On a car charger's power board, bare 230 V metal must be out of reach of fingers and loose wires, and line kept from neutral. Origin on the board's face; y up, z off the board; mm.

- Cover x −56 to 46, y −16 to 72; parts stand up to 22 high.
- Terminals, 12 × 15 and 8 high, at x −46, −28 (one pair), 18, 36 (the other), all at y 8. Each takes a ring lug whose 5.6 barrel ends 14 below the screw; its core leaves downwards.
- The terminals' M4 screws, heads 8 across, and their spring washers, 9 across, go in with the guard in place. Lugs may turn 5° at most.
- A supply module crosses the upper edge at x −40.5, 27 wide, 22 high; an optocoupler the lower edge at x 27, 5 × 5.
- Fixing: 2.9 screws at (−37,−25), (27,81).
- Cable bundles are tied on top at (20,64), (0,−9), with ties up to 4 wide.
- Air must pass. Stay below z 36.

A hood over the whole live field is simpler than a cap per terminal, and it can also hold the wiring. It is moulded in PC V0, an insulator that puts itself out, with walls and roof 2 thick.

Four holes of 9.6 in the roof pass the 8 mm screw heads and the 9 mm washers but not a 12 mm test finger. Left open, they would let a loose wire drop onto a live screw head, about 16 below the roof's face. So a self-adhesive PC V0 film, 36 × 16 and 0.25 thick, covers each pair of holes, and is put on once the screws are tight. It laps the holes by about 3 or more all round. Whoever retightens a screw peels the film off and sticks on a new one. Two cheeks hang from the roof beside each barrel, 6.8 apart. The barrel has 0.6 a side, so a lug turns about atan(0.6 / 14) = 2.5° before it stops. A 1.6 partition reaches down to the board between the terminals of each pair.

Cores, module and optocoupler pass through notches open to the lower edge, so the mould needs no slides. Slots 2.6 wide let air through. Two ears outside the walls take the screws.

Each cable tie goes under a small bridge on the roof. The roof is open beneath it, so the mould's core can form the bridge's underside. The bridges' tops reach z 32.6.

CAD program (CadQuery, mm):

```python
"""Mains guard."""

import cadquery as cq
from math import radians, tan

FINE_DRAFT = 0.6
RIB = 1.6
BOSS_D = 6.2
CLEAR_M3 = 3.2
GUARD_SCREWS = [(-37, -25), (27, 81)]
PARTITIONS = [(-37, 8), (27, 8)]
TERMINALS = {"N_IN": (-46, 8), "L_IN": (-28, 8), "PE_IN": (-18, -30), "PE_OUT": (-3, -30), "L_OUT": (18, 8), "N_OUT": (36, 8)}
TERMINAL_L = 15
TERMINAL_H = 8
RING_REACH = 14
GUARD_AT, GUARD_SIZE, GUARD_WALL, GUARD_LIFT, GUARD_H = (-5, 28), (107, 94), 2, 2.5, 29
POLES = [at for name, at in TERMINALS.items() if not name.startswith("PE")]
LUG_SLOT, DRIVER_HOLE = 6.8, 9.6
LOWER_NOTCHES = [*[(x, LUG_SLOT + 0.8, 17) for x, _ in POLES], (27, 6, 6), *[(x, 2.6, 20) for x in range(-17, 8, 6)]]  # x, width, height: cores, optocoupler, air
UPPER_NOTCHES = [(-40.5, 28, 23), *[(x, 2.6, 20) for x in range(-20, 17, 6)]]  # supply module, air
BRIDGES, BRIDGE_W, TIE_SLOT = {"loom": (20, 64), "patch": (0, -9)}, 4, (5, 2)


def lean(height, draft):
    return abs(height) * tan(radians(draft))


def slab(width, length, z0, z1, draft, corner=0):
    """A rectangle from z0 up to z1, narrowing by its draft."""
    ends = []
    for z, inset in ((z0, 0), (z1, lean(z1 - z0, draft))):
        end = cq.Sketch().rect(width - 2 * inset, length - 2 * inset)
        if corner:
            end = end.vertices().fillet(corner - inset)
        ends.append(end.moved(cq.Location((0, 0, z))))
    return cq.Workplane("XY").placeSketch(*ends).loft(ruled=True)


def boss(d, tip, root, draft=FINE_DRAFT):
    """A round post that thickens from its tip to its root."""
    more = lean(root - tip, draft)
    return (
        cq.Workplane("XZ")
        .polyline([(0, tip), (d / 2, tip), (d / 2 + more, root), (0, root)])
        .close()
        .revolve(360, (0, 0, 0), (0, 1, 0))
    )


def hood(inset, z1):
    """The guard's body, a given depth under its skin, up to z1."""
    width, length = (side - 2 * inset for side in GUARD_SIZE)
    return slab(width, length, GUARD_LIFT, z1, 1, 3.5 - inset).translate((*GUARD_AT, 0))


def tie_slot():
    """The room under a tie bridge, open through the guard's roof."""
    more = 2 * lean(TIE_SLOT[1] + GUARD_WALL, 5)
    return slab(BRIDGE_W + 1 + more, TIE_SLOT[0] + more, GUARD_H - GUARD_WALL, GUARD_H + TIE_SLOT[1], 5)


roof, (low, high) = GUARD_H - GUARD_WALL, (GUARD_AT[1] + s * (GUARD_SIZE[1] - GUARD_WALL) / 2 for s in (-1, 1))

guard = hood(0, GUARD_H).cut(hood(GUARD_WALL, roof))
for y, notches in ((low, LOWER_NOTCHES), (high, UPPER_NOTCHES)):
    for x, width, height in notches:
        guard = guard.cut(slab(width, 2 * GUARD_WALL, GUARD_LIFT, height, 1).translate((x, y, 0)))

# cheeks beside each barrel keep the lugs from turning
cheek = slab(RIB, 12, TERMINAL_H, roof, -FINE_DRAFT)
for x, y in POLES:
    for s in (-1, 1):
        guard = guard.union(cheek.translate((x + s * (LUG_SLOT + RIB) / 2, y - RING_REACH, 0)))

# between line and neutral
partition = slab(RIB, TERMINAL_L + 6, 0, roof, -FINE_DRAFT)
for x, y in PARTITIONS:
    guard = guard.union(partition.translate((x, y, 0)))

# ears
for (x, y), wall in zip(GUARD_SCREWS, (low, high)):
    ear = cq.Workplane("XY", origin=(x, y, GUARD_LIFT)).circle(4).extrude(GUARD_WALL)
    arm = cq.Workplane("XY", origin=(x, (y + wall) / 2, GUARD_LIFT)).rect(8, abs(wall - y)).extrude(GUARD_WALL)
    guard = guard.union(ear.union(arm)).union(boss(BOSS_D, 0, GUARD_LIFT).translate((x, y, 0)))
guard = guard.cut(
    cq.Workplane("XY", origin=(0, 0, -1)).pushPoints(GUARD_SCREWS).circle(CLEAR_M3 / 2).extrude(GUARD_H)
)

# the terminal screws are driven through these; then a self-adhesive film covers each pair
for x, y in POLES:
    guard = guard.cut(boss(DRIVER_HOLE, roof, GUARD_H).translate((x, y, 0)))

# tie bridges
bridge = slab(BRIDGE_W, TIE_SLOT[0] + 2 * GUARD_WALL, GUARD_H, GUARD_H + TIE_SLOT[1] + RIB, 1)
for x, y in BRIDGES.values():
    guard = guard.union(bridge.translate((x, y, 0))).cut(tie_slot().translate((x, y, 0)))

result = guard
```
